Design the control panel in a vehicle's nose. Heights are above the floor, y forward of the vehicle's middle, x to the right seen from the front.

A plastic cover lies over it, with a window 526 wide that ends at y 440 on top. The cover's inner face is at y 599 at height 94, leans back 2° to 256, then slopes back to a flat top at 284, which begins at y 554. M5 threads: floor plate, height 33, (±286, 578); side rails, height 281, (±260, 370).

To fit, as x/height: 19 mm buttons ±177/123, ±223/123; M12 lamp 0/118; 22 mm stop button 200/207; charging socket −200/207, 34 x 20, two M3 at ±25; scanner bracket, M4, ±59/120. A welded screen recess, 168 wide, opens from 172 to 280. The scanner looks out below 93 across the whole window.

Someone may hit the stop button with 200 N. Make 200 a year, light.

The panel follows the inside of the cover from floor plate to top, 0.6 mm behind its face and slope. I fold it from one 3 mm sheet of aluminium 5052, laser-cut with nearly all its openings; only the socket's clinch-nut holes are drilled. It can be welded to the screen's recess.

At 550 mm it laps 12 mm behind each side of the window, so the cut edges are hidden. The scanner's slot takes away the whole middle below 93. What is left to stand on is two feet, so the sheet widens to 592 mm below height 110. This gives each foot 33 mm, with its screw outside the slot.

On top the sheet runs 15 mm under the window's rear edge. From there two tabs, 30 mm wide, reach back to the side rails. Face and slope thus hold each other when the stop button is struck. Foot and tab holes are 7 mm for M5, to allow for the bends.

CAD program (build123d, mm):

```python
"""Front panel. The vehicle's front faces -y here, so the brief's y is negative; z = 0 is the floor."""

import math
from build123d import *

SIDES = (-1, 1)
RIGHT = (1, 0, 0)
ON_FLOOR = (Align.CENTER, Align.CENTER, Align.MIN)
CLEAR = {3: 3.4, 4: 4.5, 5: 5.5, 6: 6.6, 8: 9, 10: 11}
CLINCH = {3: (4.2, 6.3, 1.5), 4: (5.4, 7.9, 2), 5: (6.4, 8.7, 2)}  # clinch nuts: shank, body, height
SLACK_D = 7  # under flanged M5 screws, where holes lie across bends or welds


def facing(point, way, x_dir=None):
    return Plane(origin=point, x_dir=x_dir, z_dir=way).location


SHELL_L = 1206
SHELL_T = 4
WAIST = 94
SHOULDER = 258
SHELL_TOP = 288
CHAMFER = 42
DRAFT = 2
LEAN = math.tan(math.radians(DRAFT))
WINDOW_W = 526
SHELL_SCREW_YS = (50, 170, 370)
GLAND_HOLE_D = 12.5
PANEL_W, PANEL_FOOT_W, PANEL_FOOT_Y, PANEL_FLARE_Z, PANEL_TOP_Y, PANEL_TAB_Y, PANEL_TAB_W = 550, 592, 565, 110, 425, 350, 30
PANEL_T, PANEL_GAP, PANEL_R, PANEL_SCREW = 3, 0.6, 5, (286, 578)
SLOT_TOP = 93
RECESS_W, RECESS_Z, RECESS_LAND = 168, 172, 7  # the recess stops this far short of the top bend
BUTTON_Z, LIT_BUTTON_X, DARK_BUTTON_X, BUTTON_D = 123, 177, 223, 19
STOP_X, STOP_Z, STOP_D = 200, 207, 22
SOCKET_CUT, SOCKET_SCREWS = (34, 20), [(-25, 0), (25, 0)]
LAMP_Z, SCANNER_SCREW_X, SCANNER_SCREW_Z = 118, 59, 120
GROUND_GAP = 25
SEAT_PLATE_T = 8
BASE_TOP = GROUND_GAP + SEAT_PLATE_T
POST_X = 260


def beside(points, distance):
    """The open polyline moved that far to its left."""
    ways = [(Vector(b) - Vector(a)).normalized() for a, b in zip(points, points[1:])]
    normals = [Vector(-w.Y, w.X) for w in (ways[0], *ways, ways[-1])]
    return [Vector(p) + (a + b) * (distance / (1 + a.dot(b))) for p, a, b in zip(points, normals, normals[1:])]


def folded(points, thickness, radius, plane):
    """Section of a bent sheet from its centre line and inner bend radius."""
    with BuildSketch(plane) as section:
        left, right = beside(points, thickness / 2), beside(points, -thickness / 2)
        Polygon(*[(p.X, p.Y) for p in left + right[::-1]], align=None)
        for k in range(1, len(points) - 1):
            turns_left = (left[k] - left[k - 1]).cross(left[k + 1] - left[k]).Z > 0
            for point, inner in ((left[k], turns_left), (right[k], not turns_left)):
                fillet(section.vertices().sort_by_distance(point)[0], radius if inner else radius + thickness)
    return section.sketch


SHELL_HOLES = [(side * POST_X, -y) for y in SHELL_SCREW_YS for side in SIDES]


def panel_line(depth):
    """(y, z) of the panel's foot bend, shoulder and top bend, that far under its outer face."""
    nose = lambda z: -SHELL_L / 2 + (z - WAIST) * LEAN
    line = beside([(nose(0), 0), (nose(SHOULDER), SHOULDER), (nose(SHOULDER) + CHAMFER, SHELL_TOP)], -(SHELL_T + PANEL_GAP + depth))
    at_height = lambda a, b, z: (a.X + (b.X - a.X) * (z - a.Y) / (b.Y - a.Y), z)
    return [at_height(line[0], line[1], BASE_TOP + depth), (line[1].X, line[1].Y), at_height(line[1], line[2], SHELL_TOP - SHELL_T - depth)]


def on_panel(x, z):
    """A place on the front panel's outer face, its z pointing out."""
    y = panel_line(0)[0][0] + (z - BASE_TOP) * LEAN
    return facing((x, y, z), (0, -1, LEAN), RIGHT)


PANEL_SHOULDER, PANEL_BROW = (Vector(0, y, z) for y, z in panel_line(0)[1:])
UP_SLOPE = (PANEL_BROW - PANEL_SHOULDER).normalized()
RECESS_EDGE = PANEL_BROW - UP_SLOPE * RECESS_LAND
RECESS_FOOT = Vector(0, on_panel(0, RECESS_Z).position.Y, RECESS_Z + 0.7)
RECESS_OUTLINE = [(p.Y, p.Z) for p in (Vector(0, RECESS_FOOT.Y + 5, RECESS_Z), RECESS_EDGE + UP_SLOPE.cross(Vector(RIGHT)) * 8, RECESS_EDGE)]
BUTTON_XS = (-DARK_BUTTON_X, -LIT_BUTTON_X, LIT_BUTTON_X, DARK_BUTTON_X)
ON_SOCKET = on_panel(-STOP_X, STOP_Z)
ON_STOP = on_panel(STOP_X, STOP_Z)
SCANNER_EARS = [on_panel(side * SCANNER_SCREW_X, SCANNER_SCREW_Z) for side in SIDES]


def panel_blank():
    with BuildPart() as panel:
        extrude(folded([(-PANEL_FOOT_Y, BASE_TOP + PANEL_T / 2), *panel_line(PANEL_T / 2), (-PANEL_TAB_Y, SHELL_TOP - SHELL_T - PANEL_T / 2)], PANEL_T, PANEL_R, Plane.YZ), PANEL_FOOT_W / 2, both=True)
        with Locations(*[(side * (PANEL_W / 2 + 50), -SHELL_L / 2, PANEL_FLARE_Z) for side in SIDES]):
            Box(100, SHELL_L, SHELL_TOP, align=ON_FLOOR, mode=Mode.SUBTRACT)
        with BuildSketch():
            with Locations((0, -PANEL_TOP_Y)):
                RectangleRounded(PANEL_W - 2 * PANEL_TAB_W, 200, 10, align=(Align.CENTER, Align.MIN))
            with Locations(*SHELL_HOLES[-2:], *[(side * PANEL_SCREW[0], -PANEL_SCREW[1]) for side in SIDES]):
                Circle(SLACK_D / 2)
        extrude(amount=SHELL_TOP, mode=Mode.SUBTRACT)
        with Locations(on_panel(0, SLOT_TOP)):
            Box(WINDOW_W, 100, 120, align=(Align.CENTER, Align.MAX, Align.CENTER), mode=Mode.SUBTRACT)
        with Locations(*SCANNER_EARS):
            Cylinder(CLEAR[4] / 2, 10, mode=Mode.SUBTRACT)
    return panel.part


with BuildPart() as panel:
    add(panel_blank())
    with Locations(ON_STOP):
        Cylinder((STOP_D + 0.5) / 2, 10, mode=Mode.SUBTRACT)
    with BuildSketch(Plane.YZ):
        Polygon(*RECESS_OUTLINE, (-SHELL_L / 2, SHELL_TOP), (-SHELL_L / 2, RECESS_Z), align=None)
    extrude(amount=RECESS_W / 2, both=True, mode=Mode.SUBTRACT)
    with Locations(*[on_panel(x, BUTTON_Z) for x in BUTTON_XS]):
        Cylinder((BUTTON_D + 0.4) / 2, 10, mode=Mode.SUBTRACT)
    with Locations(on_panel(0, LAMP_Z)):
        Cylinder(GLAND_HOLE_D / 2, 10, mode=Mode.SUBTRACT)
    with Locations(ON_SOCKET):
        Box(*SOCKET_CUT, 10, mode=Mode.SUBTRACT)
        with Locations(*SOCKET_SCREWS):
            Cylinder(CLINCH[3][0] / 2, 10, mode=Mode.SUBTRACT)

result = panel.part
```
